- Guides a field coil round one end of a pole in a four-pole generator rotor, and insulates it from the pole's aluminium end plate.
- Heights count from the shaft's axis. The pole is 90 mm wide up to 116 mm, with a wider shoe above. The coil fills 60 to 115.5 mm.
- The coil is of 2.8 mm enamelled wire, wound under tension, and 32 mm thick at the pole's end. It is then varnished and baked.
- Two 10 mm steel bars stand out of the shoe to hold the coil. Their centres are 126 mm up and 50 mm apart.
- Washers on the bars begin 45 mm from the pole's end face. Stay 3 mm clear of them.
- Insulating paper on the pole's flanks stands 5 mm past the end face and must lap this part.
- At 2,000 rpm the coil end pulls outward with 1.5 kg × 0.09 m × 209² = 5.9 kN.
- 9,600 a year.

The wire needs a round corner, and the coil's outward pull must reach two steel bars without cutting the enamel. One insulating piece can do both.

I press it in BMC, which insulates and doesn't soften when the varnish is baked. 9,600 a year pay for the tool.

The base is 90 mm wide, like the pole, and runs from 60 to 121 mm above the axis. It is 10 mm thick: the washers start at 45 mm, less 3 mm of clearance and 32 mm of coil. Its two upright outer edges have a 5 mm radius for the wire, and its flanks are lapped by the paper.

A lip reaches 42 mm out between coil and bars. Each bar presses on it with 5,900 / 2 / 32 = 92 N per millimetre, which the lip spreads over the wires. The lip is 70 mm wide, so it covers both bars, and 5.5 mm thick at its root.

The mould parts at the face that lies on the pole. That face stays flat, and everything else has 1° of draft.

On the lip this draft costs contact. At the tip, 42 × tan 1° = 0.7 mm is missing above, toward the bars, and as much below, toward the coil. With these gaps left empty, the bars would touch the lip only at its root, and the coil's pull would bend the brittle BMC there and could crack it. So I fill both with heat-curing epoxy putty, up to 0.7 mm thick: on the lip's top before it goes under the bars, and on its underside before the coil is wound. The putty hardens when the varnish is baked, and the bars then bear along the whole 32 mm, as reckoned above.

CAD program (CadQuery, mm):

```python
"""Coil end support. Rounds the pole's end for the wire; its lip lies between the coil and the support bars."""

import cadquery as cq

MOULD_DRAFT = 1
POLE_W = 90
SHOE_UNDER = 116
SUPPORT_T = 10
SUPPORT_R = 5
SUPPORT_LIP_T = 5
POLE_LINER_T = 0.5
COIL_FOOT = 60
COIL_BUILD = 32
COIL_TOP = SHOE_UNDER - POLE_LINER_T

top = SHOE_UNDER + SUPPORT_LIP_T
part = (
    cq.Workplane("XY")
    .center(0, (COIL_FOOT + top) / 2)
    .rect(POLE_W, top - COIL_FOOT)
    .extrude(SUPPORT_T, taper=MOULD_DRAFT)
    .edges("|Y")
    .edges(">Z")
    .fillet(SUPPORT_R)
)
# The draft leaves up to 0.7 mm free above and below the lip; epoxy putty fills both gaps at assembly
lip = (
    cq.Workplane("XY")
    .center(0, (COIL_TOP + top) / 2)
    .rect(POLE_W - 2 * SUPPORT_T, top - COIL_TOP)
    .extrude(SUPPORT_T + COIL_BUILD, taper=MOULD_DRAFT)
)

result = part.union(lip)
```
